A servo motor's rotor core is built from this sheet: two packs, each 26 mm long, one behind the other. The year's need is 4.16 million sheets.

The shaft is 32.04 mm (js6) with a keyway 5 mm wide and 2 mm deep; the packs are pressed on. Outside, each pack carries ten bonded magnets with an inner radius of 36.7 mm, each spanning 32° and placed evenly. To cancel cogging, which repeats every 6°, the rear pack's magnets must sit 3° round from the front pack's. Both packs share the one keyway, and we want a single die.

Peak torque is 23.3 N m and top speed 3000 rpm. The machine's load is heavy, so the core should add inertia: aim for 10e-4 kg m² or more, shaft included.

Four million sheets a year call for a stamping die, and 0.5 mm M400-50A comes from the same kind of coil as any motor core. Its varnish bonds the sheets into packs in the die. Bore and rim are cut in one stroke, so they run true to each other.

The rim is 73.4 mm across, to match the magnets. Ten small spacers, 2.2 mm wide and 0.8 mm high, stand in the gaps between the magnets and set their places during bonding.

The single die is possible because the poles between the spacers lie 1.5° off the keyway's tab. The rear pack goes on turned over, its poles land 1.5° the other way, and the offset is the 3° asked for.

The tab, 4.94 mm wide and 1.8 mm deep, could carry the peak torque alone: 23.3 N m at 15 mm is 1550 N, or 17 MPa on its flank. I cut no lightening holes; solid, the core and the shaft inside it have 11.3e-4 kg m².

The model, in CadQuery:

```python
"""Rotor lamination. The poles lie half the stagger off the tab, so that the rear stack, turned over, gives the whole stagger."""

import cadquery as cq

POLES = 10
SHEET_T = 0.5
CORE_D = 73.4
CORE_SEAT = 32
STAGGER = 3
SPACER_W = 2.2
SPACER_H = 0.8
TAB_SLOT, TAB_DEPTH = 5, 2

result = (
    cq.Workplane("XY")
    .circle(CORE_D / 2)
    .circle(CORE_SEAT / 2)
    .extrude(SHEET_T)
    .polarArray(CORE_D / 2, STAGGER / 2 + 180 / POLES, 360, POLES)
    .rect(2 * SPACER_H, SPACER_W)
    .extrude(SHEET_T)
    .pushPoints([(CORE_SEAT / 2, 0)])
    .rect(2 * (TAB_DEPTH - 0.2), TAB_SLOT - 0.06)
    .extrude(SHEET_T)
)
```
